One of a robot's wrist motors drives a long shaft through a pair of spur gears. Design the gear on the motor.

- Motor shaft: 19 mm, shoulder 5 mm and end 40 mm from the motor's face, 6 mm key with its top 12 mm from the axis, M6 thread in the end for a 24 mm washer.
- Mating gear: 39 teeth, module 1.5, 20°, 14 mm wide, at 57 mm centres. Its teeth lie 22 to 36 mm from the motor's face.
- The motor is fitted and removed with this gear on it, through a 62 mm hole.
- Torque 3.2 N m, peaks of 8 N m; about 3,800 rpm, both ways, in grease.
- Our shop hobs teeth but can't grind them.
- 600 a year.

The centres fix the tooth count: 2 × 57 / 1.5 - 39 = 37. That gives 58.5 mm over the tips, which passes the 62 mm hole.

At 3,800 rpm the teeth run at 11 m/s. Teeth distorted by hardening would be noisy at that speed, and we can't grind them afterwards. So I start from tempered 42CrMo4 bar. The keyway is broached, the bore ground, and the teeth are hobbed last, true to the bore. The load allows it: 8 N m is 288 N at the pitch circle, or about 36 MPa at the tooth root.

The teeth are 14 mm wide, like the mate's. A 34 mm hub runs from the shaft's shoulder to 41 mm, 1 mm past the shaft's end, so the washer clamps the gear and not the shaft. Over the keyway's corners the hub keeps 4.3 mm of metal. It is also smaller than the tooth roots, which lets the hob run out on both sides.

The part in CadQuery (millimetres):

```python
"""Short pinion."""

import math
import cadquery as cq


def polar(r, angle):
    return r * math.cos(math.radians(angle)), r * math.sin(math.radians(angle))


LEAD_IN = 0.5
SHAFT, REACH = 19, 40
KEY = (6, 12)  # wide, and its top from the axis
MODULE, COUNT, ANGLE, BACKLASH = 1.5, 37, 20, 0.05
PITCH_R = MODULE * COUNT / 2
TIP_R = PITCH_R + MODULE
ROOT_R = PITCH_R - 1.25 * MODULE
GEAR_WIDTH = 14
SHORT_PINION = 36


def involute(base_r, r):
    angle = math.acos(min(1, base_r / r))
    return math.tan(angle) - angle


def toothed(z=0):
    """The outline of involute teeth, one of them on +x."""
    base_r = PITCH_R * math.cos(math.radians(ANGLE))
    thick = math.pi * MODULE / 2 - BACKLASH
    foot, step = max(ROOT_R, base_r), 360 / COUNT
    middle = (foot + TIP_R) / 2

    def half(r):
        return math.degrees(thick / 2 / PITCH_R + involute(base_r, PITCH_R) - involute(base_r, r))

    wire = cq.Workplane("XY", origin=(0, 0, z)).moveTo(*polar(ROOT_R, -half(foot)))
    for k in range(COUNT):
        a = k * step
        wire = (
            wire.lineTo(*polar(foot, a - half(foot)))
            .threePointArc(polar(middle, a - half(middle)), polar(TIP_R, a - half(TIP_R)))
            .threePointArc(polar(TIP_R, a), polar(TIP_R, a + half(TIP_R)))
            .threePointArc(polar(middle, a + half(middle)), polar(foot, a + half(foot)))
            .lineTo(*polar(ROOT_R, a + half(foot)))
            .threePointArc(polar(ROOT_R, a + step / 2), polar(ROOT_R, a + step - half(foot)))
        )
    return wire.close()


SHAFT_SHOULDER = 5  # of every motor, from its face
PINION_HUB_R, PINION_CLAMP = 17, REACH + 1

end = SHORT_PINION

# The teeth, their tips chamfered by 1 at the end
tip_cone = (
    cq.Workplane("XZ")
    .polyline([
        (0, end - GEAR_WIDTH - 1),
        (TIP_R + 1, end - GEAR_WIDTH - 1),
        (TIP_R + 1, end - 2),
        (TIP_R - 2, end + 1),
        (0, end + 1),
    ])
    .close()
    .revolve(360, (0, 0, 0), (0, 1, 0))
)
gear = toothed(end - GEAR_WIDTH).extrude(GEAR_WIDTH).intersect(tip_cone)

# The hub, bored for the shaft
pinion = (
    cq.Workplane("XY", origin=(0, 0, SHAFT_SHOULDER))
    .circle(PINION_HUB_R)
    .extrude(PINION_CLAMP - SHAFT_SHOULDER)
    .union(gear)
    .faces(">Z").workplane(origin=(0, 0, PINION_CLAMP)).hole(SHAFT)
    .faces("<Z").edges().chamfer(LEAD_IN)
    .faces(">Z").edges(cq.selectors.RadiusNthSelector(-1)).chamfer(LEAD_IN)
)

# A DIN 6885 keyway toward +x
keyway = cq.Workplane("XY", origin=(0, 0, SHAFT_SHOULDER)).box(
    KEY[1] + 0.3, KEY[0], PINION_CLAMP - SHAFT_SHOULDER, centered=(False, True, False)
)

result = pinion.cut(keyway)
```
